A fibre-optic head has to see whether a small blank lies at its stop. Design what holds the head.

Datum: a 3.4 mm hole in a 10 mm laminate plate, open from below; x to the right, y to the rear, z up from the plate. The blank's top is at z 2 and covers x 22 to 32, y -37.5 to -32.5. A moving finger stands behind it from y -32 rearward, x 22.5 to 31.5, up to z 6; the beam must pass it. A sliding blade's edge is at x 9, and a fixed block's edge at y -9; the block runs forward from there, x -6 to 8, and stands up to z 12.

The head has an M3 shank 9.5 mm long and a 5 mm hexagon, and sees a 1.5 mm spot at up to 50 mm. A pulse coil fires 90 mm away. Aim must be adjustable. Five a year.

The beam has to come down over the fixed block and reach the blank on the left of the finger. A dip of 31° does that from a holder 34 mm high. Turned 57° clockwise from x, its axis lands on the blank 1.8 mm inside the left edge and 0.9 mm inside the front edge. The lens is then 46 mm away, within its 50.

The body is a 12 mm square bar. Turned like that, its corners reach 8.3 mm from the screw in x and in y, inside the 9 mm on both sides. A slanted face 8 mm long seats the head's hexagon square to its M3 hole, which runs right through so that the fibre looks out at the far side.

One M3 thread in the foot, 7 mm deep, holds it, and slackening that screw lets it turn for aiming. Acetal mills easily, takes these threads and carries no eddy currents from the pulse.

The part in CadQuery (millimetres):

```python
"""Tall holder, drawn before it is turned: its foot stands on the plate at the screw's axis, and its fibre looks along +x and down."""

from math import cos, radians, sin
import cadquery as cq

UP = (0, 0, 1)
PITCH = {3: 0.5, 4: 0.7, 5: 0.8, 6: 1, 8: 1.25, 12: 1.5}  # M12 is a fine thread here
HOLDER_W, HOLDER_FACE = 12, 8
TALL_HOLDER = dict(high=34, dip=31)  # looks past the blade at the blank at the stop


def drilled(body, point, way, d, depth):
    plane = cq.Plane(origin=point, xDir=(0, 1, 0), normal=way)
    return body.cut(cq.Workplane(plane).circle(d / 2).extrude(depth))


def tapped(body, point, way, d, depth):
    """Blind threads; the core hole runs three pitches further."""
    body = drilled(body, point, way, d, depth)
    return drilled(body, point, way, round(d - PITCH[d] + 0.01, 1), depth + 3 * PITCH[d])


def holder_eye(high, dip):
    """The middle of a holder's slanted face, and the way that its fibre looks."""
    a = radians(dip)
    return (-HOLDER_W / 2 + HOLDER_FACE / 2 * sin(a), 0, high - HOLDER_FACE / 2 * cos(a)), (cos(a), 0, -sin(a))


def make_holder(high, dip):
    half, a = HOLDER_W / 2, radians(dip)
    body = (
        cq.Workplane("XZ")
        .polyline([(-half, 0), (half, 0), (half, high), (-half + HOLDER_FACE * sin(a), high), (-half, high - HOLDER_FACE * cos(a))])
        .close()
        .extrude(half, both=True)
    )
    eye, look = holder_eye(high, dip)
    body = drilled(body, eye, look, 3, 16)
    return tapped(body, (0, 0, 0), UP, 3, 7)


result = make_holder(**TALL_HOLDER)
```
